- Fixed half of a drone arm's fold joint. Datum: the arm's axis; x outward from a plane 384 mm from the craft's centre, y left, z up; sizes in mm.
- Inner tube: 40 across flats, corners on a 45 circle, ends at x = −19. A rubber plug shuts a 10 mm hole in its top at x = −45, and goes in through this part.
- Moving half: a 40 barrel whose end butts at x = −15. It turns 112° toward +y on an upright 6 mm pin at (−8, 22); its lug is 40 high.
- A hand-turned sleeve locks both halves from x = 3 outward: thread 45, pitch 4, standing 1.1 mm, then a cone closing on 43.6 at x = 42.
- A transport clip turns on an upright 4 mm pin at (−6, −31); its two ears stand 24 apart, and a wave washer, pressed to 0.7, lies between the lower ear and the lug.
- Leads pass through a way of at least 30.
- Load when locked: 65 N m upward bending.
- Outdoors; 12,000 a year.

Socket, fork, half thread and clip lug in one piece at 12,000 a year call for injection moulding. Glass-filled nylon gives the stiffness for 65 N m.

- **Tube socket:** 49 mm deep, with walls of about 2.5 mm. The core needs draft, so four straight pads guide the tube, and glue fills the rest. Seven rivet holes back up the bond.
- **Cradle:** a half-pipe open toward +y, so the barrel swings in sideways. Three straight pads carry the barrel. Over its 57 mm length the bending becomes at least 1.1 kN at each end.
- **Thread:** four part turns on the cradle's outside. The tip tapers to 43.6 mm for the sleeve's cone.
- **Fork:** 52 mm high, so it holds the pin above and below the lug. A wall behind the pin stops the fold at 112°. Pockets thin its thick parts.
- **Lead way:** 32 mm, between socket and cradle.

The pivot holes are drilled in a jig.

CAD program (build123d, mm):

```python
"""Hinge base."""

from functools import cache
from math import cos, radians, sin, tan
from build123d import *

DRAFT = 1
CORE_DRAFT = 0.6
LEAD_IN = 0.5
M3 = 3
M4 = 4
M6 = 6
CLEAR = {M3: 3.4, M4: 4.2, M6: 6.6}
SHOULDER_D = 6
WAVE_GAP = 0.7  # in which a wave washer presses
COARSE_PITCH, COARSE_CREST = 4, 0.6  # the lock sleeve's trapezoidal thread
TUBE_FLATS = 40
TUBE_CORNERS = 45
TUBE_START, TUBE_L = 80, 285
HINGE_R = 384
PIVOT = (-8, 22)
PIVOT_BORE = SHOULDER_D + 0.1
FOLD = 112
SOCKET_START, SOCKET_WALL, SOCKET_BEAD = -68, 3, (0.7, 3)
SOCKET_FLOOR = TUBE_START + TUBE_L - HINGE_R
BUTT_X = -15
FORK_BACK, FORK_SIDES, FORK_HALF = -20.5, (-24.5, 33), 26
FORK_POCKETS = [[(-3, 2), (-3, 16), (-9, 13)], [(-18, 2), (-6, 2), (-12, 14)], [(-18, 7), (-14, 18), (-18, 23)], [(-18, 26), (-14, 23), (-10, 30), (-18, 30)]]
FORK_SHAFTS = [((-7.5, -16, 9, 12), 20), ((-16, -16, 4, 12), 20), ((-10.5, -4.5, 15, 7), 4)]  # x, y, length, width; depth
BARREL_D = 40
FOLD_PLAY = 0.2
BOND = 0.15  # glue gap on each side at the socket's floor; the draft widens it toward the mouth
WIRE_WAY_D = 30
CRADLE_D, CRADLE_CONE, CRADLE_L, CRADLE_TIP = 45, 34, 42, 43.6
LOCK_TURNS = 4
LOCK_DEPTH = 1.1
SLEEVE_START = 3
HINGE_RIVETS = [(-58, 0), (-32, 0), (-58, 180), (-32, 180), (-58, -90), (-32, -90), (-58, 90)]  # x, turn about the arm from upright
BUNG_X, BUNG_D = -45, 10
CLIP_PIVOT = (-6, -31)
CLIP_LUG_D = 10
CLIP_LUG_HALF = 12


def mirrored(half):
    """A closed outline from its right half."""
    return half + [(-x, y) for x, y in reversed(half) if x]


def turned(point, angle):
    x, y = point
    a = radians(angle)
    return x * cos(a) - y * sin(a), x * sin(a) + y * cos(a)


def slope(angle):
    return tan(radians(angle))


def outline(points, radius, inset=0):
    """A polygon with round corners."""
    with BuildSketch() as plan:
        Polygon(*points, align=None)
        fillet(plan.vertices(), radius)
        if inset:
            offset(amount=-inset)
    return plan.sketch


def half_section(*points):
    """(radius, z) corners, to revolve about z."""
    with BuildSketch(Plane.XZ) as section:
        Polygon(*points, align=None)
    return section.sketch


def disc(d, z=0, at=((0, 0),), bore=0, plane=Plane.XY):
    """Circles or rings at a height over a plane."""
    with BuildSketch(plane.offset(z)) as discs:
        with Locations(*at):
            Circle(d / 2)
            if bore:
                Circle(bore / 2, mode=Mode.SUBTRACT)
    return discs.sketch


def pad(w, h, z=0, at=((0, 0),), radius=0, plane=Plane.XY):
    """Rectangles at a height over a plane."""
    with BuildSketch(plane.offset(z)) as pads:
        with Locations(*at):
            RectangleRounded(w, h, radius) if radius else Rectangle(w, h)
    return pads.sketch


@cache
def coarse_thread(d, depth, play=0, start=0, angle=360):
    """Up to one turn of a thread that stands on a diameter, with flanks at 30 degrees; with play, the groove in which it runs."""
    root, crest = d / 2 - 0.3, d / 2 + depth + play
    narrow = COARSE_CREST / 2 + play
    wide = narrow + (crest - root) * slope(30)
    with BuildPart() as thread_turn:
        with BuildLine() as path:
            Helix(COARSE_PITCH, COARSE_PITCH * angle / 360, root)
        sweep(half_section((root, -wide), (crest, -narrow), (crest, narrow), (root, wide)), path.line, is_frenet=True)
    return Pos(0, 0, COARSE_PITCH * start / 360) * Rot(0, 0, start) * thread_turn.part


def tube_section(grow=0):
    """The inner arm: four flats with round corners."""
    with BuildSketch() as section:
        Rectangle(TUBE_FLATS + 2 * grow, TUBE_FLATS + 2 * grow)
        Circle(TUBE_CORNERS / 2 + grow, mode=Mode.INTERSECT)
        fillet(section.vertices(), 5 + grow)
    return section.sketch


def pin_hole(at, d, half):
    """A pivot hole as two drafted pins mould it, with stock for the reamer."""
    r = d / 2 - 0.15
    with BuildPart() as pins:
        revolve(half_section((0, -half), (r, -half), (r - half * slope(CORE_DRAFT), 0), (r, half), (0, half)))
    return Pos(at) * pins.part


def hinge_socket_core():
    """The socket for the inner tube: drafted, with four straight pads under the rivets."""
    depth = SOCKET_FLOOR - SOCKET_START
    with BuildPart() as core:
        extrude(Plane.YZ.offset(SOCKET_START) * tube_section(BOND + depth * slope(CORE_DRAFT)), depth, taper=CORE_DRAFT)
        for turn in range(0, 360, 90):
            extrude(Rot(turn, 0, 0) * pad(5, 2, SOCKET_START + 3, [(0, TUBE_FLATS / 2 + 1.03)], plane=Plane.YZ), depth, mode=Mode.SUBTRACT)
    return core.part


def hinge_cradle_core():
    """The room in which the knuckle swings: drafted, with three straight pads for it to lie on. A wall behind the pivot ends the fold."""
    length = CRADLE_L - BUTT_X
    r = (BARREL_D + FOLD_PLAY) / 2 + length * slope(CORE_DRAFT)
    stop = [Vector(PIVOT) + Vector(turned((s, BARREL_D / 2 - PIVOT[1]), FOLD)) for s in (7, 20)]
    with BuildPart() as core:
        with BuildSketch(Plane.YZ.offset(CRADLE_L), mode=Mode.PRIVATE) as mouth:
            Circle(r)
            Rectangle(FORK_SIDES[1] + 3, 2 * r, align=(Align.MIN, Align.CENTER))
        extrude(-mouth.sketch.face(), length, taper=CORE_DRAFT)
        for turn in (0, 90, 180):
            extrude(Rot(turn, 0, 0) * pad(5, 2, BUTT_X, [(0, BARREL_D / 2 + 1.08)], plane=Plane.YZ), length, mode=Mode.SUBTRACT)
        with BuildSketch():
            Polygon((BUTT_X - 1, stop[0].Y - 0.3), stop[0], stop[1], (BUTT_X - 1, stop[1].Y), align=None)
        extrude(amount=FORK_HALF, both=True, mode=Mode.SUBTRACT)
    return core.part


drilled = True

half, (low, high) = TUBE_FLATS / 2 + SOCKET_WALL, FORK_SIDES
lean = half * slope(DRAFT)
with BuildPart() as cradle:
    revolve(Rot(0, 90, 0) * half_section((0, -2), (CRADLE_D / 2, -2), (CRADLE_D / 2, CRADLE_CONE), (CRADLE_TIP / 2, CRADLE_L), (0, CRADLE_L)), Axis.X)
    chamfer(cradle.edges().filter_by(GeomType.CIRCLE).sort_by(Axis.X)[-1], LEAD_IN)
    add([Plane.YZ.offset(SLEEVE_START + COARSE_PITCH * (turn + 0.25)) * coarse_thread(CRADLE_D, LOCK_DEPTH, 0, 60, 240) for turn in range(LOCK_TURNS)])
    split(bisect_by=Plane((0, 6, 0), z_dir=(0.1, 1, 0)), keep=Keep.BOTTOM)
with BuildPart() as pockets:
    for corners in FORK_POCKETS:
        extrude(-(Plane.XY.offset(FORK_HALF) * outline(corners, 0.8)).face(), 3, taper=DRAFT)
    for (x, y, w, h), depth in FORK_SHAFTS:
        extrude(-pad(w, h, FORK_HALF, [(x, y)], 1.5).face(), depth, taper=DRAFT)
    extrude(disc(CRADLE_D + 1.4, plane=Plane.YZ), FORK_BACK, mode=Mode.SUBTRACT)
    mirror(about=Plane.XY)
with BuildPart() as base:
    for bead, length in ((0, FORK_BACK - SOCKET_START + 2), SOCKET_BEAD):
        with BuildSketch(Plane.YZ.offset(SOCKET_START)):
            Polygon(*mirrored([(half + bead - lean, -half - bead), (half + bead, 0), (half + bead - lean, half + bead)]), align=None)
            Circle(TUBE_CORNERS / 2 + SOCKET_WALL + bead, mode=Mode.INTERSECT)
        extrude(amount=length)
    extrude(pad(-FORK_BACK, high - low, 0, [(FORK_BACK / 2, (low + high) / 2)], 3), FORK_HALF, both=True, taper=DRAFT)
    with BuildSketch(mode=Mode.PRIVATE) as lug:
        with Locations(CLIP_PIVOT):
            Circle(CLIP_LUG_D / 2)
            Rectangle(4, 8, align=(Align.CENTER, Align.MIN))
    extrude(lug.sketch, CLIP_LUG_HALF, taper=DRAFT)
    extrude(-lug.sketch.face(), CLIP_LUG_HALF - WAVE_GAP, taper=DRAFT)
    add(pin_hole(CLIP_PIVOT, CLEAR[M4], CLIP_LUG_HALF), mode=Mode.SUBTRACT)
    add(cradle.part)
    add([hinge_socket_core(), hinge_cradle_core(), pockets.part], mode=Mode.SUBTRACT)
    extrude(disc(WIRE_WAY_D + 2, SOCKET_FLOOR, plane=Plane.YZ), BUTT_X - SOCKET_FLOOR, taper=3, mode=Mode.SUBTRACT)
    extrude(disc(BUNG_D, 0, [(BUNG_X, 0)]), FORK_HALF, mode=Mode.SUBTRACT)
    if drilled:
        extrude(disc(PIVOT_BORE, 0, [PIVOT]), FORK_HALF, both=True, mode=Mode.SUBTRACT)
        extrude(disc(CLEAR[M4], 0, [CLIP_PIVOT]), FORK_HALF, both=True, mode=Mode.SUBTRACT)
        for x, turn in HINGE_RIVETS:
            extrude(Rot(turn, 0, 0) * disc(CLEAR[M3], 0, [(x, 0)]), FORK_HALF, mode=Mode.SUBTRACT)

result = base.part
```
